A suction fan draws air out of a robot's dirty-water tank. If the tank overfills, a floating ball must shut the air's way before water gets to the fan. Design the cage that guides it.

Heights are from the inner end of the pipe socket that the cage hangs from, in mm, downward negative.
- Socket: PVC, bore 40.2, 24 deep, facing down.
- Ball: 48 in diameter, 32 g.
- Water must never reach -8.
- A mesh screen of 60.2 bore slides on from below and snaps into a groove between -29 and -33. Its floor is at -158.
- A 4 mm PVC rod, 58 long, keeps the ball in.
- A relief valve in the tank's wall keeps the tank's vacuum under 8 kPa; the fan alone can pull more. Its air must not lift a dry ball.

Dirty water, foam and detergent. 300 a year.

PVC bonds to the socket with solvent and stands the detergent, so the cage is turned from PVC rod and drilled across.

A 40 mm spigot, 24 long, fills the socket. Below it the body is 60 mm outside, with a shallow groove for the screen, and 49 inside, which leaves the ball 0.5 mm all round. At -30 the bore steps down to 34: that edge is the ball's seat. Shut, the ball's centre is at -47, so water stops well short of -8. The fan then holds it with more than 8 kPa × 908 mm² = 7 N, as the relief valve is on the tank's side of the ball.

Twelve 28 mm windows in three rows let air and water in. A dry ball rests on the rod at -146, with its top at -96. The upper row is wholly above it and most of the middle row too, so most of the air passes over the ball, not under it. That it stays down at full suction is to be tested.

CAD program (build123d, mm):

```python
"""Float cage. Hangs in the pipe socket; the ball rises in it and shuts the air's way."""

from build123d import *

UP = (0, 0, 1)
LEFT = (1, 0, 0)
AFT = (0, 1, 0)
STACK_D = 40
SCREEN_GROOVE = (-29, -33)  # the float screen snaps into it
FLOAT_D = 48
FLOAT_SEAT = 34
CAGE_SEAT_Z = -30
CAGE_PIN_Z = -146
CAGE_WINDOW_D = 28
SOCKET_DEEP = 24


def at(x, y, z, way=UP, across=None):
    """A place whose z axis points that way."""
    return Plane((x, y, z), across or (LEFT if abs(Vector(way).normalized().X) < 0.7 else AFT), way).location


def outline(points, plane=Plane.XY, inset=0):
    """A polygon of (u, v) or (u, v, corner radius)."""
    with BuildSketch(plane) as shape:
        Polygon(*[p[:2] for p in points], align=None)
        for u, v, r in (p for p in points if len(p) > 2):
            fillet(shape.vertices().sort_by_distance((u, v, 0))[0], r)
        if inset:
            offset(amount=-inset, kind=Kind.INTERSECTION)
    return shape.sketch


def boss(d, z0, z1, places=((0, 0),), mode=Mode.ADD):
    """Cylinders from z0 to z1 at points or places."""
    with Locations(*places), Locations((0, 0, (z0 + z1) / 2)):
        Cylinder(d / 2, abs(z1 - z0), mode=mode)


def bore(d, z0, z1, places=((0, 0),)):
    boss(d, z0, z1, places, Mode.SUBTRACT)


def turned(profile):
    """Revolves a profile of (diameter, z) or (diameter, z, corner radius) about z."""
    revolve(outline([(p[0] / 2, *p[1:]) for p in profile], Plane.XZ), Axis.Z)


CAGE_WINDOWS = [Rot(0, 0, turn) * at(30, 0, z, LEFT) for z in (-54, -86, -118) for turn in (45, 135)]
CAGE_PIN = at(30, 0, CAGE_PIN_Z, LEFT)

end, (top, foot) = CAGE_PIN_Z - 8, SCREEN_GROOVE
with BuildPart() as cage:
    turned([(FLOAT_SEAT, 0), (STACK_D - 1, 0), (STACK_D, -0.5), (STACK_D, -SOCKET_DEEP), (60, -SOCKET_DEEP), (60, top), (59, top), (59, foot), (60, foot),
        (60, end), (FLOAT_D + 1, end), (FLOAT_D + 1, CAGE_SEAT_Z), (FLOAT_SEAT, CAGE_SEAT_Z)])
    bore(CAGE_WINDOW_D, -61, 1, CAGE_WINDOWS)
    bore(4.2, -61, 1, [CAGE_PIN])

result = cage.part
```
